Between the glass of a small screen and the plastic face in front of it there is a gap of 1.4 mm, which must be closed against dust and stray light without straining the glass. The glass measures 72 x 48 mm and sits between ribs that leave 72.3 x 48.3 mm; the opening in the face, on the same centre, is 66 x 42 mm and must stay clear. The seal has to stay in place on the face while the screen is laid on it, 50,000 times a year.

The gap varies with the moulded parts round it, so the seal must be soft: self-adhesive foam, cut from sheet on a steel-rule die. A sheet of 2 mm squeezed to 1.4 gives up 30%. It still presses if the gap opens by a few tenths, and it loads the glass evenly all round.

The frame has the outline of the glass, 72 x 48 mm, so the same ribs place both. Its opening is 67 x 43 mm, which leaves a band 2.5 mm wide and sets its edge back 0.5 mm a side from the opening in the face. A band over the whole 3 mm margin would be flush with that opening, and wouldn't surely stay out of the picture: the ribs let the frame sit (72.3 - 72) / 2 = 0.15 mm off centre, so that much foam could show, and more with the error of the cut. Set back, the frame has 0.5 - 0.15 = 0.35 mm a side left for the cut and for the foam's bulge. The corners are R1. The adhesive holds it to the face while the screen goes in.

The model, in CadQuery:

```python
"""Display gasket."""

import cadquery as cq

LCD_W = 72
LCD_H = 48
FOAM_T = 2

gasket = cq.Workplane("XY").rect(LCD_W, LCD_H).extrude(FOAM_T).edges("|Z").fillet(1)
opening = (
    cq.Workplane("XY").rect(LCD_W - 5, LCD_H - 5).extrude(FOAM_T).edges("|Z").fillet(1)
)  # stands back 0.5 a side from the face's opening

result = gasket.cut(opening)
```
